Between a gripper and the robot's wrist, this plate closes the cylinder against 8 bar. Heights are from the wrist face; sizes in mm.

- Body: 64 across, seated at height 3; mouth 46, up to 9.3; M3 threads at radius 27.5, every 60° from 0°; 3.1 pin hole at radius 28, 45°.
- Piston at its lowest: skirt, 36 to 44.6 across, stops at 9; 17 mm hub reaches down to 5.5.
- Spring: 35 outside, 2.9 wire, 166 to 218 N; stands from 1.5.
- Opening air: 2.5 hole in the mouth's wall, height 8, at 285°; must get under the stopped piston.
- Wrist, radius 28: M5 screws at 30°, 150°, 270°; 4 mm dowels at 15°, 165°, which pass clear through this plate and locate in the body.
- Wrist air feeds, closable: radius 27.5, at 255° and 285°. O-rings in the body, 3 × 1.5 in 6 mm seats, seal them against this plate.
- Switches enter from below at 90°, 210°, 330°: 4.2 holes at radius 26.5, opening into 9 wide grooves.
- 600 a year.

Air and spring push the plate off with 1,662 × 0.8 + 218 = 1,548 N, or 258 N on each of six M3 countersunk screws. 6061-T6 is enough, turned from bar, milled and clear-anodised.

The flange is 3 mm thick and seats metal to metal. A flat gasket would find little land between the mouth, the feeds and the switch slots. The seal is an O-ring in a groove on the 45.9 mm spigot instead. The spigot's end at height 9 is the piston's stop.

The spring stands in a ring groove with a 1.5 mm floor and rounded corners. Inside it the plate is 4 mm thick, to bear the pressure without backing from the wrist, and 1.5 mm remains under the piston's hub. A 3 mm slot through the spigot's wall lets air in under the stopped piston.

The feed holes take M3 plugs. A pressed pin clocks the plate to the body.

The part in CadQuery (millimetres):

```python
"""Base plate."""

import math
import cadquery as cq

JAW_ANGLES = (90, 210, 330)
GAP_ANGLES = tuple((a + 60) % 360 for a in JAW_ANGLES)
FRONT = 270
TRAVEL = 9.5  # of the piston
LEAD_IN = 0.3
EDGE = 0.2  # broken edges
BASE_T = 3
BARREL_D = 64
GROOVE_W = 9
SWITCH_D, SWITCH_R = 4.2, 26.5  # keyhole slot for a round 4 mm magnetic switch
MOUNT_R, MOUNT_D = 28, 5.2  # robot face: three ISO 4762 M5 on PCD 56
DOWEL_ANGLES = (15, 165)
DOWEL_CLEAR_D = 4.2
ROOF = 35.5
CLOSE_ANGLE, OPEN_ANGLE = PORT_ANGLES = FRONT - 15, FRONT + 15
FEED_M, FEED_R = 3, 27.5  # hoseless feed from the robot face
PISTON_TOP = ROOF - 0.5
PISTON_H = 16.5
SPRING_SEAT_D, SPRING_FLOOR = 36, 1.5  # the coils swell by 0.5 when pressed
SPRING_SEAT_R = 0.5  # both corners of the spring's seat
SPRING_BOSS_D = 27  # inside the spring the base plate stays thick, and bears the pressure with no adapter behind it
PILOT_D, PILOT_BORE, PILOT_STEP, PILOT_LEAD = 45.9, 40, 4, 0.5
PILOT_TOP = PISTON_TOP - PISTON_H - TRAVEL  # the piston's lower stop
BASE_GROOVE_D = 43.7
BASE_GROOVE_W = 2
BASE_GROOVE_Z = 4.4
AIR_SLOT_W, AIR_SLOT_Z = 3, 7.2
BASE_SCREW_R = 27.5
BASE_HOLE_D = 3.4
BASE_SINK_D = 6.9
BASE_SCREW_ANGLES = tuple(range(0, 360, 60))
PIN_D = 3
PIN_ANGLE = 45
PIN_SEAT_D = 2.98


def polar(radius, angle):
    return radius * math.cos(math.radians(angle)), radius * math.sin(math.radians(angle))


def around(radius, angles):
    """Points on a circle."""
    return [polar(radius, a) for a in angles]


def switch_grooves():
    """The three grooves that run through barrel and base plate, each with its keyhole slot."""
    grooves = (
        cq.Workplane("XY")
        .polarArray((BARREL_D + GROOVE_W) / 2, JAW_ANGLES[0], 360, len(JAW_ANGLES))
        .slot2D(2 * GROOVE_W, GROOVE_W)
        .extrude(BASE_T)
    )
    keyholes = cq.Workplane("XY").pushPoints(around(SWITCH_R, JAW_ANGLES)).circle(SWITCH_D / 2).extrude(BASE_T)
    return grooves.union(keyholes)


rim, pilot, groove_top = BARREL_D / 2, PILOT_D / 2, BASE_GROOVE_Z + BASE_GROOVE_W
seat, boss = SPRING_SEAT_D / 2, SPRING_BOSS_D / 2
base = (
    cq.Workplane("XZ")
    .moveTo(0, 0)
    .lineTo(rim, 0)
    .lineTo(rim, BASE_T - EDGE)
    .lineTo(rim - EDGE, BASE_T)
    .lineTo(pilot, BASE_T)
    .lineTo(pilot, BASE_GROOVE_Z)
    .lineTo(BASE_GROOVE_D / 2, BASE_GROOVE_Z)
    .lineTo(BASE_GROOVE_D / 2, groove_top)
    .lineTo(pilot, groove_top)
    .lineTo(pilot, PILOT_TOP - PILOT_LEAD)
    .lineTo(pilot - PILOT_LEAD, PILOT_TOP)
    .lineTo(PILOT_BORE / 2, PILOT_TOP)
    .lineTo(PILOT_BORE / 2, PILOT_STEP)
    .lineTo(seat + LEAD_IN, PILOT_STEP)
    .lineTo(seat, PILOT_STEP - LEAD_IN)
    .lineTo(seat, SPRING_FLOOR + SPRING_SEAT_R)
    .tangentArcPoint((seat - SPRING_SEAT_R, SPRING_FLOOR), relative=False)
    .lineTo(boss + SPRING_SEAT_R, SPRING_FLOOR)
    .tangentArcPoint((boss, SPRING_FLOOR + SPRING_SEAT_R), relative=False)
    .lineTo(boss, PILOT_STEP)
    .lineTo(0, PILOT_STEP)
    .close()
    .revolve(360, (0, 0), (0, 1))
)
base = base.cut(switch_grooves())

# lets the opening air under the piston at its lower stop
air_slot = (
    cq.Workplane("XY")
    .box(2 * AIR_SLOT_W, AIR_SLOT_W, PILOT_TOP, centered=(True, True, False))
    .translate(((pilot + PILOT_BORE / 2) / 2, 0, AIR_SLOT_Z))
    .rotate((0, 0, 0), (0, 0, 1), OPEN_ANGLE)
)
base = base.cut(air_slot)

top = cq.Workplane("XY", origin=(0, 0, BASE_T))
for radius, angles, d in ((MOUNT_R, GAP_ANGLES, MOUNT_D), (MOUNT_R, DOWEL_ANGLES, DOWEL_CLEAR_D), (FEED_R, PORT_ANGLES, FEED_M)):
    base = base.copyWorkplane(top).pushPoints(around(radius, angles)).hole(d)

base = (
    base.faces("<Z")
    .workplane(origin=(0, 0, 0))
    .pushPoints(around(BASE_SCREW_R, BASE_SCREW_ANGLES))
    .cskHole(BASE_HOLE_D, BASE_SINK_D, 90)
)
base = (
    base.copyWorkplane(top)
    .pushPoints([polar(MOUNT_R, PIN_ANGLE)])
    .cskHole(PIN_SEAT_D, PIN_D + 2 * LEAD_IN, 90)
)

result = base
```
